A 16 kg battery sits in a tray that holds it fore and aft; I need something to hold it down and keep it from sliding sideways. Datum: the tops of two steel lugs, one on each side, and the middle between them. The battery is 310 wide and its top is 55 mm above the lugs. The lugs have M6 threads at ±210, and upright plates stand at ±232. Two foam pads, 30 wide, 60 long and 5 thick, go on top of the battery at ±118 and should end up about 3.5 thick. Connectors on both ends of the battery come within 21 mm of the threads' line, behind it. Allow for an upward jolt of 160 N. One person must be able to free the battery with a hand tool. It stays indoors, 200 a year.

A bridge over the battery with a foot on each lug needs only two screws, so the strap comes off in a minute. I fold it four times from a laser-cut strip of S235 and zinc plate it.

The underside is 58.5 mm above the lugs. That is 3.5 mm over the battery, so tightening the screws squeezes the foam by 30 % and no more, whoever does it. The legs pass the battery with 0.5 mm each side, so they also stop it from sliding. The feet end at ±222, 10 mm short of the plates.

A width of 30 mm matches the pads and leaves 6 mm to the connectors. The jolt reaches the strap through the pads, 80 N each and 92 mm from a screw. Even if one section of 30 x 3.04 mm took the whole 7.4 N m, it would see 160 MPa, so the strap springs back.

CAD program (build123d, mm):

```python
"""Battery strap."""

from build123d import *

SIDES = (1, -1)  # left, right
ON = (Align.CENTER, Align.CENTER, Align.MIN)
THIN = 1.9
SHEET = 3.04
PLATE = 6.35
MEDIUM = 9.53
SEAM = 0.5
CLEAR = {3: 3.4, 4: 4.5, 5: 5.5, 6: 6.6, 8: 9, 10: 11}
TRIM = 12
CASTOR_H = 105
SHAFT_Z = 92
BLOCK_H = 39
BASE_T = 15
BASE_TOP = SHAFT_Z - BLOCK_H
BASE_Z = BASE_TOP - BASE_T
FLOOR_Z = BASE_Z - MEDIUM  # top of the floor plate
STRAP_Z = CASTOR_H + PLATE
BATTERY = (184, 310, 136)
BATTERY_Z = FLOOR_Z + THIN
STRAP_W = 30
STRAP_SCREW_Y = 210
FOAM_FITTED = 3.5


def both_sides(half):
    return [*half, *((-u, v) for u, v in reversed(half))]


def holes(points, d, z0, z1):
    """Round holes along z, as a cutter."""
    with BuildPart() as p:
        with Locations([(q[0], q[1], z0) for q in points]):
            Cylinder(d / 2, z1 - z0, align=ON)
    return p.part


def folded(middle, thick, wide):
    """Sheet bent along a middle line in x and z, with an inside radius of one thickness."""
    with BuildPart() as p:
        with BuildSketch(Plane.XZ):
            with BuildLine():
                FilletPolyline(*middle, radius=1.5 * thick)
            trace(line_width=thick)
        extrude(amount=wide / 2, both=True)
    return p.part


STRAP_LEG, STRAP_H = BATTERY[1] / 2 + SEAM + SHEET / 2, BATTERY_Z + BATTERY[2] + FOAM_FITTED - STRAP_Z
STRAP_LINE = both_sides([(-STRAP_SCREW_Y - TRIM, SHEET / 2), (-STRAP_LEG, SHEET / 2), (-STRAP_LEG, STRAP_H + SHEET / 2)])

with BuildPart() as p:
    add(folded(STRAP_LINE, SHEET, STRAP_W))
    add(holes([(s * STRAP_SCREW_Y, 0) for s in SIDES], CLEAR[6], 0, SHEET), mode=Mode.SUBTRACT)

result = p.part
```
